On the axis of a tapping head stands a fixed rod that steadies the spindle's rear end and anchors its return spring. Please design the rod.

It is held in a steel web 4 mm thick with a 4.00 mm hole. Zero is the web's front face; plus runs toward the tap. Behind the web there is 1 mm of room before the arbor.

A lined bush in the spindle, bore 4.00 mm and 4 mm long, slides on the rod between 1 and 19.7 mm. It turns at up to 5,500 rpm relative to it. In front of the bush the spindle's bore is 4.4 mm, then 8.5 mm.

The spring, 5 mm inside, pushes forward on an M3 nut whose rear face must sit at 47 mm. Its force is 3.8 to 14.0 N. During assembly, with the spindle at rest, the free spring reaches 54.5 mm, and the nut must catch its thread before it touches the spring.

The rod works in grease. We need 1,500 a year.

The spring pulls the rod toward the tap, so the rod goes in from behind and has a head, 4.9 mm across and 0.8 mm high. It bears on the back of the web and leaves 0.2 mm to the arbor. The pull therefore doesn't rest on the press fit, which is 4.02 mm across over the web's 4 mm.

The rest of the shank is 3.98 mm. It passes the web's hole freely and gives the bush 0.02 mm of play. A sharp front edge at 47 mm would catch any bush that came more than 0.01 mm off the axis, and cut its lining as the spindle is slid on. So the shank has a lead-in there, 0.1 mm deep and 1 mm long. Its front corner is rounded by 0.1 mm, and the one behind it, of only 6°, is polished smooth. This takes a bush that comes up to 0.2 mm off the axis; one further off rests on the flat face until the fitter centres it. That face, on which the nut seats, is 3.6 mm across. Even with the nut's thread countersunk to 3.2 mm, the 500 N of tightening (below) press on it with only 235 MPa; drawn free-cutting steel yields at about 400 MPa.

It is turned from 42CrMo4. Steel keeps so thin a rod stiff: 10 N of side load at the bush's far position, 18 mm out, bends it by less than 0.01 mm.

A shoulder at 47 mm sets the nut, and with it the spring's length. The M3 thread is 9 mm long and ends at 56 mm, so the nut starts 1.5 mm before it meets the free spring. The thread's relief, 2.3 mm across, is the weakest section. The spring puts only 14 / 4.15 = 3.4 MPa into it; tightening the nut against the shoulder puts in far more. At 0.3 N·m the nut pulls with about 300 / (0.2 x 3) = 500 N, or 120 MPa, and the twist adds at most 126 MPa of shear: together some 250 MPa. Quenched and tempered, 42CrMo4 this thin yields at 900 MPa.

The part in CadQuery (millimetres):

```python
"""Guide rod. Here z = 0 is the nut's shoulder, the brief's 47 mm, and plus runs away from the tap."""

import cadquery as cq

BREAK = 0.3  # broken edges
PRESS = 0.02
NEUTRAL = 1.5
DRIVE_PIN_D = 3.5
FORWARD_L = 7
REVERSE_L = 6
DRIVER_SPRING = dict(wire=0.9, outer=16, active_coils=2, free_length=12, fitted_length=7)
RETURN_SPRING = dict(wire=0.7, outer=6.4, active_coils=19, free_length=38.5, fitted_length=31)
TRENCH_L = 1
TRENCH_FLOOR = FORWARD_L + DRIVER_SPRING["fitted_length"]
POCKET_L = TRENCH_FLOOR - TRENCH_L
SHIM_T = 1
Z_SPINDLE = -29.5
Z_ARBOR = 61
Z_REVERSE = 20.5
Z_THRUST = Z_REVERSE + REVERSE_L
Z_MOUNT = Z_THRUST + DRIVE_PIN_D + NEUTRAL
STUB_L = 11.5
MOUNT_L = Z_ARBOR - Z_MOUNT
ROD_D = 4
WEB_TOP = MOUNT_L - STUB_L - 1
SPRING_SEAT = 59
Z_ROD = Z_SPINDLE + SPRING_SEAT - SHIM_T - RETURN_SPRING["fitted_length"]
ROD_THREAD = 3
ROD_TIP = -9
ROD_HEAD_D = 4.9
ROD_HEAD_T = 0.8
ROD_LEAD_DEPTH, ROD_LEAD_L, ROD_LEAD_R = 0.1, 1, 0.1  # lead-in for the spindle's bush, and the rounding of its front corner
ROD_SEAT, ROD_HEAD = Z_MOUNT + POCKET_L - Z_ROD, Z_MOUNT + WEB_TOP - Z_ROD
ROD_TOP = ROD_HEAD + ROD_HEAD_T
ROD_OUT = [(ROD_THREAD, ROD_TIP), (ROD_THREAD, 0), (ROD_D - PRESS - 2 * ROD_LEAD_DEPTH, 0), (ROD_D - PRESS, ROD_LEAD_L),
           (ROD_D - PRESS, ROD_SEAT), (ROD_D + PRESS, ROD_SEAT), (ROD_D + PRESS, ROD_HEAD),
           (ROD_HEAD_D, ROD_HEAD), (ROD_HEAD_D, ROD_TOP)]
ROD_RELIEF = (2.3, -1.2, 0)

rod = (
    cq.Workplane("XZ")
    .polyline([(0, ROD_TIP)] + [(d / 2, z) for d, z in ROD_OUT] + [(0, ROD_TOP)])
    .close()
    .revolve(360, (0, 0, 0), (0, 1, 0))
    .faces("%CONE")  # the lead-in
    .edges("<Z")
    .fillet(ROD_LEAD_R)
    .faces("<Z")
    .edges()
    .chamfer(BREAK)
)

relief_d, relief_start, relief_end = ROD_RELIEF
relief = (
    cq.Workplane("XY", origin=(0, 0, relief_start))
    .circle(ROD_D / 2)
    .circle(relief_d / 2)
    .extrude(relief_end - relief_start)
)

result = rod.cut(relief)
```
